- Holds the springs of a pressure reducing valve and guides the parts at both ends of them. Datum: the valve body's shoulder face, z outward.
- Body: 19.5 ring bore to z = -3.5, M18x1.5 from there to -13.5, chamber floor at -16. Ring 15.8 × 2.4.
- Spring seat: skirt 21.8 across and 5 long, inner edge at z = 4 at rest, moving 2.5 outward. Its 6 mm stem reaches inward to an 8 mm spool, whose tail enters the housing. Oil must pass along the stem.
- Springs: 21 outside.
- Plunger: 23.94 across with an O-ring in a 20.1 groove, 2.1 to 5.3 behind its front. The front (22.94 across, 45° bevel) travels from z = 53 to 43.5 and must be stopped there.
- Cap: M30x1, 7.5 mm of thread, bottoming on the housing's end at z = 59.5.
- 160 bar inside; 8.1 kN pulls on the cap. Tightened to 45 Nm by spanner.
- 5,000 a year.

One turned C45 tube, 30 mm across, carries everything on one axis. The inside steps down from the outer end, so it can be bored in one setting: 24 for the plunger's ring, 22 for the springs and seat, 11 round the stem.

Only the outer 15.5 mm needs the fine seal bore. It ends in a 45° cone, which stops the plunger's bevel at z = 43.5 and leads the seat in at assembly.

The thinnest wall under pressure is 2.2 mm, under the relief behind the M30 thread. At 160 bar its hoop stress is 16 × 12 / 2.2 = 87 N/mm². Two spanner flats, 27 apart, sit next to the body, where the 22 bore leaves 2.5 mm. Seven millimetres of M30 thread engage, so 8.1 kN gives about 12 N/mm² of mean shear.

The part in build123d (millimetres):

```python
"""Spring housing."""

from build123d import *

NECK_D = 15.8
NECK = 3.5
END_THREAD = 18
NOSE = 14.5
TUBE_D, TUBE_L, TUBE_AF, FLATS_L = 30, 59.5, 27, 16.5
RELIEF_D, RELIEF_W, RELIEF_AT = 28.4, 2, 48.5
THROAT_D, ROOM_D, ROOM_FLOOR, SEAL_BORE = 11, 22, 3.5, 24
CAP_D = 36
CAP_SOCKET = 9.5
CAP_FLOOR = 12
TRAVEL = 9.5
PLUNGER_D, PLUNGER_L, PLUNGER_BEVEL = SEAL_BORE - 0.06, 9, 0.5  # its bevel stops on the cone that leads the seat into the room
SEAL_DEPTH = PLUNGER_L + TRAVEL - (CAP_FLOOR - CAP_SOCKET) - PLUNGER_BEVEL - (SEAL_BORE - PLUNGER_D) / 2
NOSE_LINE = [(END_THREAD - 2, -NOSE), (END_THREAD, 1 - NOSE), (END_THREAD, 0)]
TUBE_FOOT = [(TUBE_D - 1, 0), (TUBE_D, 0.5)]
TUBE_END = [(TUBE_D - 1.6, TUBE_L), (TUBE_D, TUBE_L - 0.8)]
TUBE_INSIDE = [(SEAL_BORE + 1, TUBE_L), (SEAL_BORE, TUBE_L - 1), (SEAL_BORE, TUBE_L - SEAL_DEPTH),
               (ROOM_D, TUBE_L - SEAL_DEPTH - (SEAL_BORE - ROOM_D) / 2), (ROOM_D, ROOM_FLOOR)]


def turned(outline):
    """An outline revolved about Z, solid to the axis."""
    with BuildPart() as solid:
        with BuildSketch(Plane.XZ):
            Polygon((0, outline[0][1]), *[(d / 2, z) for d, z in outline], (0, outline[-1][1]), align=None)
        revolve(axis=Axis.Z)
    return solid.part


def sleeve(inner, outer, z, length):
    with BuildPart() as solid:
        with BuildSketch(Plane.XY.offset(z)):
            Circle(outer / 2)
            Circle(inner / 2, mode=Mode.SUBTRACT)
        extrude(amount=length)
    return solid.part


with BuildPart() as housing:
    add(turned(NOSE_LINE + TUBE_FOOT + TUBE_END[::-1]))
    add(sleeve(NECK_D, CAP_D, -NECK, NECK), mode=Mode.SUBTRACT)
    add(sleeve(RELIEF_D, CAP_D, RELIEF_AT, RELIEF_W), mode=Mode.SUBTRACT)
    add(turned(TUBE_INSIDE), mode=Mode.SUBTRACT)
    Hole(THROAT_D / 2)
    with BuildSketch():  # spanner flats
        with GridLocations(0, TUBE_AF + TUBE_D, 1, 2):
            Rectangle(TUBE_D, TUBE_D)
    extrude(amount=FLATS_L, mode=Mode.SUBTRACT)

result = housing.part
```
